Three joints of a robot find their zero with a sprung-pin gauge that feels a notch on the next link. The gauge must be held out beyond the edge of its own link.

- Gauge: M10x1 shank, 7 mm long, with a 14 mm hexagon. Its seat must lie 12.5 mm from the surface that it feels.
- At shoulder and elbow the mounting face is itself 12.5 mm from that surface, and the gauge enters from the mounting side.
- At the wrist the mounting face is 2.5 mm from it, and the gauge enters from outside.
- Mounting holes, measured from the gauge's centre: M5 threads at (29, 5) and (41, -5); 6 mm dowels at (29, -5) and (41, 5).
- It must return to the same place after removal. The shoulder gauge sits 154 mm from its axis, and the arm reaches 1,350 mm.
- Load: a few newtons, and knocks.
- 4,500 a year.

One piece can serve all three places if it is 10 mm thick. At the wrist, 2.5 + 10 puts the gauge's seat at the required 12.5 mm. At the other two, the gauge sits on the mounting side, and the far face clears the next link by 2.5 mm. The M10x1 thread therefore runs right through and takes the gauge from either side.

The shape is then a plain bar, 58 x 25 x 10 mm, sawn from bright flat S355. Its faces are good enough as bought, so only holes are added, all before plating but for the reaming of two.

Location is the real task. A 5.5 mm hole lets an M5 screw shift 0.25 mm either way. The two screws stand 15.6 mm apart, and their middle is 35 mm from the gauge, so the bar can twist and move the gauge 2 x 0.25 x 35 / 15.6 = 1.12 mm. At 154 mm radius that means 1.12 x 1,350 / 154 = 9.8 mm at the end of the arm. So two reamed 6.02 holes fit the dowels, and the screws only clamp. With 0.01 mm of play either way at each dowel, the same sum leaves 0.4 mm. The two holes are reamed after plating: 0.008 mm of zinc would close them to 6.004, and an m6 dowel can measure 6.012. The screws' heads sink 5.2 mm into the bar. Screws and dowels stand crosswise, which keeps both pairs apart within 25 mm of width.

The model, in build123d:

```python
"""Gauge holder. Holds a gauge out over the next link."""

import math
from types import SimpleNamespace as Sizes
from typing import NamedTuple
from build123d import *

X = Vector(1, 0, 0)
Z = Vector(0, 0, 1)
ORIGIN = Vector(0, 0, 0)
STOCK = 3  # machining allowance of the castings
LEAD_IN = 0.5
PITCH = {3: 0.5, 4: 0.7, 5: 0.8, 6: 1, 8: 1.25, 10: 1.5, 12: 1.75, 20: 2.5}
CLEARANCE = {3: 3.4, 4: 4.5, 5: 5.5, 6: 6.6, 8: 9, 10: 11, 12: 13.5, 20: 22}
COUNTERBORE = {4: 8, 5: 10, 6: 11, 8: 14, 10: 18, 12: 20}
DOWEL = Sizes(d=6, length=16, hole=9)
GAUGE = Sizes(thread=10, probe=12, pitch=1, shank=7, hexagon=14, collar=5, length=21, guide=8, chamber=6, reach=12.5)  # reach: from its seat to the face that it feels
NOTCH = Sizes(angle=120, depth=1.2, length=8, mark=0.4)
HOLDER = Sizes(width=25, thick=10, nose=10, tail=48, rows=(29, 41), stagger=5)  # measured from the gauge


class Seat(NamedTuple):
    """A machined round face, pocket or bore, sunk from `at` against `up`."""
    name: str
    up: Vector
    at: Vector
    d: float
    depth: float
    cored: float = 0
    above: float = 0
    fit: bool = False


class Groove(NamedTuple):
    """A ring groove in a machined face; d is its outside."""
    name: str
    up: Vector
    at: Vector
    d: float
    width: float
    depth: float


class Flat(NamedTuple):
    """A machined rectangular face; `walled` if metal stands beside it."""
    name: str
    up: Vector
    at: Vector
    length: float
    width: float
    above: float = 2 * STOCK
    walled: bool = False


class Holes(NamedTuple):
    """A pattern of holes; kind is drill, tap, ream or flat (a counterbore or spot face)."""
    name: str
    up: Vector
    points: list
    d: float
    depth: float
    kind: str = "drill"
    above: float = 0
    fine: float = 0

    @property
    def pitch(self):
        return self.fine or PITCH[self.d]

    @property
    def drilled(self):
        """Diameter and full depth of the drilled hole."""
        if self.kind == "tap":
            return round(self.d - self.pitch + 0.001, 1), self.depth + 2 * self.pitch
        return (round(self.d - (0.5 if self.d > 13 else 0.2), 1), self.depth + 1) if self.kind == "ream" else (self.d, self.depth)


class Notch(NamedTuple):
    """A V groove, milled along a line."""
    name: str
    up: Vector
    at: Vector
    along: Vector
    length: float = NOTCH.length
    depth: float = NOTCH.depth


def plane(origin, up, x=None):
    return Plane(origin, x_dir=x or (Z if abs(up.X) > 0.99 else X - up * up.X), z_dir=up)


def place(origin, up=Z, x=None):
    return plane(origin, up, x).location


def polar(r, angle, z=0):
    return Vector(r * math.cos(math.radians(angle)), r * math.sin(math.radians(angle)), z)


def shifted(points, by):
    return [p + by for p in points]


def spun(points, origin=ORIGIN, up=Z, blends=()):
    """A body of revolution from (radius, height) corners; blends are (corner's number, radius)."""
    with BuildPart() as body:
        with BuildSketch(Plane.XZ) as section:
            Polygon(*points, align=None)
            for k, radius in blends:
                fillet(section.vertices().sort_by_distance((*points[k], 0))[0], radius)
        revolve(axis=Axis.Z)
    return body.part.solid().moved(place(origin, up))


def tube(d, bore, low, high):
    return spun([(bore / 2, low), (d / 2, low), (d / 2, high), (bore / 2, high)])


def cutters(feature):
    """The solids that a machined feature takes away."""
    f = feature
    if isinstance(f, Flat):
        return [Solid.extrude(plane(f.at, f.up) * rounded(f.length, f.width, 10), f.up * f.above)]
    if isinstance(f, Groove):
        return [tube(f.d, f.d - 2 * f.width, -f.depth, 0).moved(place(f.at, f.up))]
    if isinstance(f, Notch):
        flare = math.tan(math.radians(NOTCH.angle / 2))
        return [stack(lobes((-f.length / 2, 0, 0), (f.length / 2, 0, 0)), [(h - f.depth, -h * flare) for h in (0.02, f.depth + 0.5)], plane(f.at, f.up, f.along))]
    r, top = f.d / 2, f.above
    if isinstance(f, Seat):
        mouth = [(r, -LEAD_IN), (r + LEAD_IN, 0), (0, 0)] if f.fit else [(r, top), (0, top)]
        return [spun([(0, -f.depth), (r, -f.depth), *mouth], f.at, f.up)]
    core, deep = f.drilled
    tip = 0 if f.kind == "flat" else core / 2 * math.tan(math.radians(20))
    hole = spun(list(dict.fromkeys([(0, -deep - tip), (core / 2, -deep), (core / 2, -f.depth), (r, -f.depth), (r, top), (0, top)])))
    return [hole.moved(place(p, f.up)) for p in f.points]


def machine(features):
    """Cuts faces, seats and holes into the piece that is being built."""
    for feature in features:
        add(cutters(feature), mode=Mode.SUBTRACT)


def named(*features):
    return {feature.name: feature for feature in features}


def rounded(length, width, r, at=(0, 0), angle=0):
    with BuildSketch() as sketch:
        with Locations(at):
            RectangleRounded(length, width, r, rotation=angle)
    return sketch.face()


def hull(*circles):
    """The outline round (x, y, radius) circles, which are listed anticlockwise."""
    pairs = list(zip(circles, circles[1:] + circles[:1]))
    normals = [math.degrees(math.atan2(b[1] - a[1], b[0] - a[0]) - math.acos((a[2] - b[2]) / math.dist(a[:2], b[:2]))) for a, b in pairs]
    edges = []
    for k, (a, b) in enumerate(pairs):
        sweep = (normals[k] - normals[k - 1]) % 360
        arc = [Vector(a[:2]) + polar(a[2], normals[k] - sweep * part) for part in (1, 0.5, 0)]
        edges += [Edge.make_three_point_arc(*arc), Edge.make_line(arc[-1], Vector(b[:2]) + polar(b[2], normals[k]))]
    return Face(Wire(edges))


def stack(outline, levels, on=Plane.XY):
    """A drafted body: outline(inset) at each (height, inset)."""
    return Solid.make_loft([(on.offset(height) * outline(inset)).outer_wire() for height, inset in levels], ruled=True)


def lobes(*circles):
    return lambda inset: hull(*[(x, y, r - inset) for x, y, r in circles])


def gauge_thread(at, up, depth):
    return Holes("gauge thread", up, [at], GAUGE.thread, depth + 2 * GAUGE.pitch, "tap", fine=GAUGE.pitch)


def holder_points(side):
    """The places of a gauge holder's two screws (1) or two dowels (-1)."""
    return [Vector(x, side * way * HOLDER.stagger) for x, way in zip(HOLDER.rows, (1, -1))]


HOLDER_CUTS = named(
    gauge_thread(Z * HOLDER.thick, Z, HOLDER.thick),
    Holes("counterbores", Z, shifted(holder_points(1), Z * HOLDER.thick), COUNTERBORE[5], 5.2, "flat"),
    Holes("screw holes", Z, shifted(holder_points(1), Z * HOLDER.thick), CLEARANCE[5], HOLDER.thick + 0.5),
    Holes("dowel holes", Z, shifted(holder_points(-1), Z * HOLDER.thick), DOWEL.d + 0.02, HOLDER.thick + 0.5, "ream"))

with BuildPart() as holder:
    with Locations((-HOLDER.nose, 0, 0)):
        Box(HOLDER.nose + HOLDER.tail, HOLDER.width, HOLDER.thick, align=(Align.MIN, Align.CENTER, Align.MIN))
    machine(HOLDER_CUTS.values())

result = holder.part
```
